Foot of a turbomolecular pump, 400 a year. It leads gas and wires out sideways, and passes 500 W to water while staying below 70 °C. Vacuum inside; at most 9 kg.

Heights (mm) are from the floor, angles from the connector.

- Casing: bore 218, end at 80.5; on 238 circle eight M8 from 22.5°, four 10 dowels from 45°.
- Stator stack: 60 kN at 94, radius 101–105.
- Column: spigot 112, flange at 80; six M5 on 124 from 30°.
- Drag sleeve: spigot 176, flange at 80; six M5 on 189 from 15°. Gas leaves below it.
- Outlet stub, −90°: spigot 41 × 5, flat 121 out, at 48; M6 claws at ±30.2 across, ±19.6 up.
- Connector: spigot 41 × 14, flat 124 out, at 48; four M4 on 44.4 square.
- Bottom cover: 150 across, at 13; six M5 on 136.
- Water tube: 10, loop radius 88, at 12.
- Purge plug, −60°: R 1/8, at 48; purge gas passes here to the bearings in the middle.
- Earth screw and thermistor: M4, 28 behind the connector's flat; the screw 16 below the connector's axis, the thermistor 15 beside it, towards 90°.
- Legs or frame: four M12 from below, on 210 from 45°.

The base has to join all these neighbours, hold vacuum and shed heat within 9 kg. I make it of 6061-T6, turned from billet and then milled. It holds about 2.8 L of metal, so it weighs 2.8 × 2.7 = 7.6 kg; in steel it would be 22. Aluminium also carries heat well to the water tube. That lies in a 17 mm deep groove, open underneath, so no water joint is inside the vacuum.

Exhaust gas falls into a ring channel 19 mm wide and 18 deep. A slot leads it 22 mm further down, into the 38 mm outlet bore. The 22 mm bore for the wires passes 3 mm under the channel's floor.

The casing seals radially on a 217.9 mm spigot, whose groove squeezes 3 mm cord to 2.3, or 23%. The stack takes the clamp force at 94 mm, and the casing's end stays 0.5 mm clear of the base. A spread in stack length therefore leaves the squeeze alone.

CAD program (CadQuery, mm):

```python
"""Base."""

from math import cos, radians, sin
import cadquery as cq

PLAY = 0.05
CLEAR = {3: 3.4, 4: 4.5, 5: 5.5, 6: 6.6, 8: 9, 12: 14}
TAPPED = {3: 7.5, 4: 10, 5: 11, 6: 12, 8: 15, 12: 24}  # depth of blind threads
GLAND_W = 4
GLAND_H = 2.3
BASE_R = 128
BASE_H = 80
BORE_R = 109
INLET_R = 101
FLANGE_R = 150
CASING_SCREWS, CASING_SCREW_Z, COUNTERBORE = (119, 8, 22.5), 32, 14
DOWELS = (CASING_SCREWS[0], 4, 45)
DOWEL_D = 10
DOWEL_DEPTH = 14
ANCHORS = (105, 4, 45)  # M12 in the underside, for legs, a frame or eye bolts
PORT_Z, FORELINE_FLAT, CONNECTOR_FLAT = 48, 121, 124
PORT_SPIGOT_R = 20.5
FORELINE_D = 38
FORELINE_DEPTH = 50
STUB_SEAT = 5.5
WIRE_ROOM = 28
CLAW_R, CLAW_ANGLES = 36, (33, 147, 213, 327)
CONNECTOR_HOLES = (31.4, 4, 45)
PURGE_ANGLE = -60
PURGE_D = 9.73
PURGE_DEPTH = 13
PURGE_MOUTH = 12
PURGE_BORE = 4
CAVITY_R, CHANNEL_R, CHANNEL_Z, WIRE_BORE = 56, (69, 88), 62, 22
SUMP_Z, SUMP_W, SUMP_ARC = 40, 18, (260, 280)
SPIGOT_Z, SEAL_Z = BASE_H + 14, BASE_H + 5
BOTTOM_R = 75
BOTTOM_Z = 13
BOTTOM_SCREWS = (68, 6, 0)
WATER_D = 10
WATER_PLAY = 0.1
WATER_Z = 12
LOOP_R, LOOP_BEND_R, LOOP_TURN, LOOP_STRAIGHT, WATER_END = 88, 25, 55, 20, FLANGE_R
RIM_R = 105
NEST = 2
STEP = NEST + 0.1
DRAG_SCREWS = (94.5, 6, 15)
COLUMN_SCREWS = (62, 6, 30)
WIRE_CHAMFER = 2


def polar(r, angle):
    return r * cos(radians(angle)), r * sin(radians(angle))


def around(r, count, start):
    return [polar(r, start + i * 360 / count) for i in range(count)]


def turned(*corners, edge):
    """Revolves a half section, given anticlockwise as (radius, height); outside corners are chamfered."""
    points = [cq.Vector(*c) for c in corners]
    outline = []
    for before, point, after in zip(points[-1:] + points, points, points[1:] + points[:1]):
        come, go = (point - before).normalized(), (after - point).normalized()
        if come.cross(go).z > 0.999:
            outline += [point - come * edge, point + go * edge]
        else:
            outline.append(point)
    return (
        cq.Workplane("XZ")
        .polyline([(p.x, p.y) for p in outline])
        .close()
        .revolve(360, (0, 0, 0), (0, 1, 0))
    )


UNDERSIDE = cq.Workplane("XY")
TOP = cq.Workplane("XY", origin=(0, 0, BASE_H))
FORELINE = cq.Workplane("XZ", origin=(0, -FORELINE_FLAT, PORT_Z))
CONNECTOR = cq.Workplane("YZ", origin=(CONNECTOR_FLAT, 0, PORT_Z))
WIRE_FLOOR = cq.Workplane("YZ", origin=(CONNECTOR_FLAT - WIRE_ROOM, 0, PORT_Z))
EARTH = (0, -16)
BASE_SENSOR = (15, 0)
WATER_X = polar(LOOP_R + LOOP_BEND_R, LOOP_TURN)[0] - polar(LOOP_STRAIGHT, LOOP_TURN)[1] - LOOP_BEND_R
WATER_Y = polar(LOOP_R + LOOP_BEND_R, LOOP_TURN)[1] + polar(LOOP_STRAIGHT, LOOP_TURN)[0]
PURGE = cq.Workplane(
    cq.Plane(
        origin=(*polar(BASE_R, PURGE_ANGLE), PORT_Z),
        xDir=(0, 0, 1),
        normal=(*polar(1, PURGE_ANGLE), 0),
    )
)
CLAWS = [polar(CLAW_R, angle) for angle in CLAW_ANGLES]


def water_loop():
    def bend(angle):
        x, y = polar(LOOP_BEND_R, 180 + angle)
        return WATER_X + LOOP_BEND_R + x, WATER_Y + y

    (mid_x, mid_y), (end_x, end_y) = bend(LOOP_TURN / 2), bend(LOOP_TURN)
    return (
        cq.Workplane("XY")
        .moveTo(WATER_X, WATER_END)
        .lineTo(WATER_X, WATER_Y)
        .threePointArc((mid_x, mid_y), (end_x, end_y))
        .lineTo(*polar(LOOP_R, LOOP_TURN))
        .threePointArc((0, -LOOP_R), polar(LOOP_R, 180 - LOOP_TURN))
        .lineTo(-end_x, end_y)
        .threePointArc((-mid_x, mid_y), (-WATER_X, WATER_Y))
        .lineTo(-WATER_X, WATER_END)
    )


spigot_r, seal_r, gland_r, recess_r = BORE_R - PLAY, BORE_R - GLAND_H, CAVITY_R + GLAND_W, BOTTOM_R + 1
base = turned(
    (recess_r, 0), (BASE_R, 0), (BASE_R, BASE_H), (spigot_r, BASE_H), (spigot_r, SEAL_Z), (seal_r, SEAL_Z),
    (seal_r, SEAL_Z + GLAND_W), (spigot_r, SEAL_Z + GLAND_W), (spigot_r, SPIGOT_Z - STEP),
    (RIM_R - PLAY, SPIGOT_Z - STEP), (RIM_R - PLAY, SPIGOT_Z), (INLET_R, SPIGOT_Z), (INLET_R, BASE_H), (CAVITY_R, BASE_H),
    (CAVITY_R, BOTTOM_Z + GLAND_H), (gland_r, BOTTOM_Z + GLAND_H), (gland_r, BOTTOM_Z), (recess_r, BOTTOM_Z),
    edge=0.5,
)

# exhaust channel
base = base.copyWorkplane(TOP).circle(CHANNEL_R[1]).circle(CHANNEL_R[0]).cutBlind(CHANNEL_Z - BASE_H)

# its way down to the foreline
sump_r = sum(CHANNEL_R) / 2
sump_in, sump_out = sump_r - SUMP_W / 2, sump_r + SUMP_W / 2
sump_start, sump_end = SUMP_ARC
sump_mid = (sump_start + sump_end) / 2
start_x, start_y = polar(sump_r, sump_start)
end_x, end_y = polar(sump_r, sump_end)
start_cap = polar(SUMP_W / 2, sump_start - 90)
end_cap = polar(SUMP_W / 2, sump_end + 90)
base = (
    base.copyWorkplane(cq.Workplane("XY", origin=(0, 0, SUMP_Z)))
    .moveTo(*polar(sump_out, sump_start))
    .threePointArc(polar(sump_out, sump_mid), polar(sump_out, sump_end))
    .threePointArc((end_x + end_cap[0], end_y + end_cap[1]), polar(sump_in, sump_end))
    .threePointArc(polar(sump_in, sump_mid), polar(sump_in, sump_start))
    .threePointArc((start_x + start_cap[0], start_y + start_cap[1]), polar(sump_out, sump_start))
    .close()
    .cutBlind(CHANNEL_Z - SUMP_Z)
)

for flat in (FORELINE, CONNECTOR):
    base = base.copyWorkplane(flat).rect(BASE_R, 2 * BASE_H).cutBlind(10)
    base = base.copyWorkplane(flat).hole(2 * (PORT_SPIGOT_R + GLAND_W), GLAND_H)

base = (
    base.copyWorkplane(FORELINE)
    .cboreHole(FORELINE_D, 2 * PORT_SPIGOT_R, STUB_SEAT, FORELINE_DEPTH)
    .pushPoints(CLAWS)
    .hole(6, TAPPED[6])
)
base = (
    base.copyWorkplane(CONNECTOR)
    .cboreHole(WIRE_BORE, 2 * PORT_SPIGOT_R, WIRE_ROOM, CONNECTOR_FLAT)
    .pushPoints(around(*CONNECTOR_HOLES))
    .hole(4, TAPPED[4])
)

# the looms turn into the bore here
base = base.cut(
    cq.Workplane(
        obj=cq.Solid.makeCone(
            WIRE_BORE / 2 + 3 * WIRE_CHAMFER,
            WIRE_BORE / 2,
            3 * WIRE_CHAMFER,
            cq.Vector(CAVITY_R - 2 * WIRE_CHAMFER, 0, PORT_Z),
            cq.Vector(1, 0, 0),
        )
    )
)
base = base.cut(
    cq.Workplane(
        obj=cq.Solid.makeCone(
            WIRE_BORE / 2,
            WIRE_BORE / 2 + 0.5,
            0.5,
            cq.Vector(CONNECTOR_FLAT - WIRE_ROOM - 0.5, 0, PORT_Z),
            cq.Vector(1, 0, 0),
        )
    )
)
base = base.copyWorkplane(WIRE_FLOOR).pushPoints([EARTH, BASE_SENSOR]).hole(4, TAPPED[4])

base = base.copyWorkplane(PURGE).cskHole(PURGE_D, PURGE_MOUTH, 90, PURGE_DEPTH)
base = base.copyWorkplane(PURGE).hole(PURGE_BORE, BASE_R)  # purge gas to the bearings

base = (
    base.copyWorkplane(UNDERSIDE)
    .pushPoints(around(*CASING_SCREWS))
    .circle(CLEAR[8] / 2)
    .cutBlind(BASE_H)
    .pushPoints(around(*CASING_SCREWS))
    .circle(COUNTERBORE / 2)
    .cutBlind(CASING_SCREW_Z)
    .pushPoints(around(*ANCHORS))
    .circle(12 / 2)
    .cutBlind(TAPPED[12])
)
base = (
    base.copyWorkplane(TOP)
    .pushPoints(around(*COLUMN_SCREWS) + around(*DRAG_SCREWS))
    .hole(5, TAPPED[5])
    .pushPoints(around(*DOWELS))
    .hole(DOWEL_D, DOWEL_DEPTH + 1)
)
base = (
    base.copyWorkplane(cq.Workplane("XY", origin=(0, 0, BOTTOM_Z)))
    .pushPoints(around(*BOTTOM_SCREWS))
    .circle(5 / 2)
    .cutBlind(TAPPED[5])
)

water_section = (
    cq.Sketch()
    .rect(WATER_D + 2 * WATER_PLAY, 2 * WATER_Z + WATER_D)
    .vertices()
    .fillet(WATER_D / 2)
)
water_groove = (
    cq.Workplane("XZ", origin=(WATER_X, WATER_END, 0))
    .placeSketch(water_section)
    .sweep(water_loop())
)
base = base.cut(water_groove)

result = base
```
